Design the fixed outer half of a telescoping post for a conveyor stand. Heights are from its lower end, which stands on a 5 mm foot plate.

Inside it slides a steel channel, 56.6 mm wide and 30 mm deep, with 6 mm outside corner radii. That channel starts at height 0 and rises 335 mm. At least 90 mm must still overlap at the top, and total side play must be 0.5 to 1.5 mm, with 0.3 mm of it lost to paint.

M10 bolts with 20 mm washers clamp the two together at any height. They sit on the inner channel's centre line, in holes 15, 79, 143, 271 and 335 mm from its lower end, and travel with it. The bolt in the 79 mm hole must stop the travel at the top.

The post carries 1,950 N down and a 100 N push along the conveyor, 1,045 mm up. We need 4,000 a year.

A stroke of 335 mm plus 95 mm of overlap makes the leg 430 mm long. It is a channel folded from 3 mm S235, 63.8 mm wide outside, which leaves 57.8 mm inside and 1.2 mm of bare play. Its 3 mm inside radius stays clear of the inner channel's 6 mm corners. The 33 mm flanges end flush with the inner ones.

Clamping at any height calls for a slot, 11 mm wide. It runs from 9.5 mm, just below the lowest bolt, to 419 mm, where the bolt in the 79 mm hole comes to rest. That leaves an 11 mm bar across the top.

The push gives 105 N m at the base. Taken by the flanges, 60.8 mm apart, it is 1.7 kN on 99 mm², or 17 MPa. The slot's two halves also bend separately, which adds roughly 20 MPa.

The blank is laser-cut, slot included, and folded twice. At 4,000 a year, dies would not pay.

The part in CadQuery (millimetres):

```python
"""Leg."""

import cadquery as cq

LOWEST, HIGHEST = 715, 1050       # floor to the bed face
SHEET = 3                         # legs and uprights, bent to an inside radius of one thickness
HOLE = 11                         # ISO 273 medium clearance for M10, in holes and slots
BRACE_W = 50                      # two braces, cross tubes, are welded into the upright, which is the inner channel
BRACE_PLAY, SIDE_PLAY = 0.6, 1.2  # brace in upright; upright in leg, before coating
UPRIGHT_W = BRACE_W + BRACE_PLAY + 2 * SHEET
UPRIGHT_FLANGE = 30
LEG_L, LEG_W, LEG_FLANGE = 430, UPRIGHT_W + SIDE_PLAY + 2 * SHEET, UPRIGHT_FLANGE + SHEET
CLAMP_EDGE, CLAMP_PITCH = 15, 64
CLAMP_HOLES = [CLAMP_EDGE + n * CLAMP_PITCH for n in (0, 1, 2, 4, 5)]   # none behind the lower brace; three are spare
TALL_HOLE, LOWER_HOLE = CLAMP_HOLES[:2]
M10 = 10
LEG_SLOT = (TALL_HOLE - HOLE / 2, LOWER_HOLE + HIGHEST - LOWEST + M10 / 2)


def channel(length, width, flange):
    """A folded channel along z: the web's outer face on x = 0, flanges toward +x."""
    inside = (
        cq.Workplane("XY", origin=(SHEET, 0, 0))
        .box(flange - SHEET, width - 2 * SHEET, length, centered=(False, True, False))
        .edges("|Z and <X")
        .fillet(SHEET)
    )
    return (
        cq.Workplane("XY")
        .box(flange, width, length, centered=(False, True, False))
        .edges("|Z and <X")
        .fillet(2 * SHEET)
        .cut(inside)
    )


slot = (
    cq.Workplane("YZ", origin=(0, 0, sum(LEG_SLOT) / 2))
    .slot2D(LEG_SLOT[1] - LEG_SLOT[0], HOLE, 90)
    .extrude(SHEET)
)
leg = channel(LEG_L, LEG_W, LEG_FLANGE).cut(slot)

result = leg
```
